Each of three sputtering cathodes sits on a chamber lid between two insulating collars. This part presses the stack down until its O-rings seal. Heights are from the lid's upper face, on the cathode's axis.
- Upper collar: PTFE, 190 mm inside and 228 mm outside. Its top, at 28 mm, takes the pressure. It rests on the cathode's flange, 216 mm outside, and hangs free beyond that.
- Lid: six M6 threads on a 239 mm circle, the first pointing outward from the chamber's axis.
- Force: about 3.1 kN in all, estimated as 5 N per mm of a 200 mm O-ring.
- The cathode under the collar is live, with up to 1000 V DC or 1250 W of RF. A live strap rises inside the collar, 87 mm from the axis. Earthed metal keeps 8 mm from both, measured round the PTFE.
- The next cathode's axis is 254.6 mm away and has the same part.
- Air side, dry. Three per machine, 60 a year.

The space between live metal and the next cathode decides both diameters. At 252 mm outside, neighbouring rings miss each other by 2.6 mm. The bore of 200 mm stands over 12 mm from the strap. It also stays 5 mm back from the PTFE's inner edge, so the way from the live cathode is 6 mm up the collar and 5 mm across it, 11 mm in all.

That leaves a band from 200 to 228 mm that lies on the collar, but only up to 216 mm is the cathode's flange there to push back. The screws pull outside it at 239. The ring therefore tends to roll. The offset from the middle of the carried band, at 208 mm, is 15.5 mm, and 3100 × 15.5 / 2π = 7600 N mm. At a screw hole 19.4 mm of width remain, with a section modulus of 19.4 × 10² / 6 = 323 mm³, so the stress is 24 MPa. The full section has 26 × 10³ / 12 = 2167 mm⁴, and aluminium 69 000 MPa. The ring then rolls by 7600 × 113 / (69 000 × 2167) = 0.006 rad, which is 0.05 mm across the 8 mm of carried band. Between two screws, 125 mm apart, a sixth of the force makes it sag by 517 × 125³ / (384 × 69 000 × 2167) = 0.02 mm. A thickness of 10 mm thus keeps the ring stiff between its six screws.

A flat ring can be cut by laser from 6061-T6 plate. The 6.6 mm holes are drilled afterwards.

The model, in OpenSCAD:

```openscad
// Cathode clamp ring.

$fn = 96;

CLEAR_6 = 6.6;  // clearance hole
CLAMP_CIRCLE = 239;
CLAMP_BOLTS = 6;

outer_d = 252;
bore = 200;
thickness = 10;
eps = 0.01;

module ring_of(circle, n, start = 0) {
    for (k = [0 : n - 1])
        rotate([0, 0, start + 360 * k / n])
            translate([circle / 2, 0, 0])
                children();
}

module drill(d, start, end) {
    translate([0, 0, start - eps])
        cylinder(d = d, h = end - start + 2 * eps);
}

module cathode_clamp_ring() {
    difference() {
        cylinder(d = outer_d, h = thickness, $fn = 360);
        drill(bore, 0, thickness, $fn = 360);
        ring_of(CLAMP_CIRCLE, CLAMP_BOLTS)
            drill(CLEAR_6, 0, thickness);
    }
}

cathode_clamp_ring();
```
